This cover closes the rear rim of a robot's shoulders, between two side covers and a top panel. Coordinates in mm: y to the rear, z up from the floor.

Its outside continues the body. In plan, that is half a superellipse with exponent 2.6; at z 1,200 it is 209 half wide, widest at y -34, and ends at y 299. With each mm of height it narrows 0.059 a side, and the widest line moves back 0.27.

The top panel's underside rises rearward at 20.3 degrees through y 20, z 1,201.9. The panel's edge lies at x ±190 along the sides as far back as y 15, runs straight in to ±181 at y 75, and goes on round the back 21 inside the body's outline. The lower edge rises at 22 degrees through y 62, z 1,173; the side covers meet it there, square to that edge. They are 4 mm thick, with a 16 mm rounded top edge.

The neck and its drive need the middle open. Visitors lean on it by hand. White, indoors, 20 a year.

Twenty a year of a curved piece some 410 mm wide suits vacuum forming: one simple tool and no mould to pay off. I use ABS with a 4 mm wall, so that the inside also runs on from the side covers, and paint it with them.

In section it is an angle. The outer wall is about 41 mm high at the side joints and 36 at the back. A 16 mm radius then turns it inward under the top panel. The flange's inner edge starts at x ±172 at the side joints and runs 36 mm inside the outline at the back. That leaves the panel a glue land of 15 mm behind and 13 at the joints, and everything inside it is open for the neck.

The lower edge and the two joints are flat cuts, made with a saw after forming; only the inner edge needs the router. There are no screw holes: the piece is bonded to the panel and to both side covers, which also stiffens its open ends.

The model, in CadQuery:

```python
"""Shoulder."""

from math import atan2, cos, exp, pi, radians, sin, tan
import cadquery as cq

WALL = 4  # formed ABS covers
BOND = 0.1  # glue line
BELT_Z = 213
TRUNK_TOP_Z = 1340
HALF_WIDTH, TAPER, FULLNESS = 267, 0.059, 2.6
WIDEST_Y, WIDEST_LEAN = -300, 0.27
BACK_Y, HIP, HIP_HEIGHT = 299, 64, 138
RIM_R = 16
FLANGE_X, FLANGE_INSET = 178, 36  # inner edge of the flange under the top panel: x at y 15, and inset round the back
TOP_POINT, TOP_SLOPE = (20, 1206), 20.3
BAND_HIGH = (62, 1173)
SHOULDER_SLOPE = 22
FAR = 420  # beyond every cover


def girth(z, inset=0):
    """Half width, y of the widest line, and depth behind it, of the trunk at a height."""
    rise = z - BELT_Z
    widest = WIDEST_Y + WIDEST_LEAN * rise
    return HALF_WIDTH - TAPER * rise - inset, widest, BACK_Y + HIP * exp(-((rise / HIP_HEIGHT) ** 2)) - widest - inset


def superellipse(turn, fullness):
    """The point of a unit superellipse in the direction of an angle in radians."""
    r = (abs(cos(turn)) ** fullness + abs(sin(turn)) ** fullness) ** (-1 / fullness)
    return r * cos(turn), r * sin(turn)


def side_x(y, z, inset=0):
    """Half the width of the trunk."""
    half, widest, depth = girth(z, inset)
    return half * (1 - ((y - widest) / depth) ** FULLNESS) ** (1 / FULLNESS)


def round_back(z, inset, from_y=None, count=25):
    """Points round the back of the trunk, from the left side to the right."""
    half, widest, depth = girth(z, inset)
    start = 0 if from_y is None else atan2((from_y - widest) / depth, side_x(from_y, z, inset) / half)
    units = [superellipse(start + (pi - 2 * start) * k / (count - 1), FULLNESS) for k in range(count)]
    return [(half * u, widest + depth * v) for u, v in units]


def sloping(point, angle):
    """The plane through (y, z) that rises toward the back."""
    return cq.Plane((0, *point), (1, 0, 0), (0, -sin(radians(angle)), cos(radians(angle))))


TOP = sloping(TOP_POINT, TOP_SLOPE)
SHOULDER = sloping(BAND_HIGH, SHOULDER_SLOPE)


def along(point, slope, y):
    return y, point[1] + (y - point[0]) * tan(radians(slope))


def trunk(inset):
    sections = []
    for z in range(BELT_Z - 89, TRUNK_TOP_Z + 1, 38):
        points = [cq.Vector(x, y, z) for x, y in round_back(z, inset)]
        # even knots, so that the sections of the loft match
        back = cq.Edge.makeSpline(points, parameters=list(range(len(points))))
        sections.append(cq.Wire.assembleEdges([back, cq.Edge.makeLine(points[-1], points[0])]))
    return cq.Workplane(obj=cq.Solid.makeLoft(sections))


def torso(inset):
    """The upper back of the trunk under the top panel, with its rounded rim."""
    under_top = (
        cq.Workplane(TOP)
        .workplane(offset=-WALL - BOND - inset)
        .center(0, FAR / 2)
        .rect(2 * FAR, FAR)
        .extrude(-200)
    )
    return (
        trunk(inset)
        .intersect(under_top)
        .faces(cq.selectors.DirectionMinMaxSelector(TOP.zDir, True))
        .edges("not %LINE")
        .fillet(RIM_R - inset)
    )


def shoulder_plan(half_width, inset):
    """An outline on the shoulder: straight along the sides, then round the back."""
    corners = [(half_width, 15), *round_back(1250, inset, 75, 11)]
    points = [SHOULDER.toLocalCoords(cq.Vector(x, *along(TOP_POINT, TOP_SLOPE, y))) for x, y in corners]
    side, *back = [(p.x, p.y) for p in points]
    outline = cq.Workplane(SHOULDER).workplane(offset=15).moveTo(*side).lineTo(*back[0])
    for k in range(0, len(back) - 1, 2):
        outline = outline.threePointArc(back[k + 1], back[k + 2])
    return outline.lineTo(-side[0], side[1]).close()


# all that lies over the shoulder and behind the line where the piece begins
over_shoulder = cq.Workplane(SHOULDER).box(2 * FAR, FAR, 200, centered=(True, False, False))

result = (
    torso(0)
    .intersect(over_shoulder)
    .cut(torso(WALL))
    .cut(shoulder_plan(FLANGE_X, FLANGE_INSET).extrude(80 - 15))
)
```
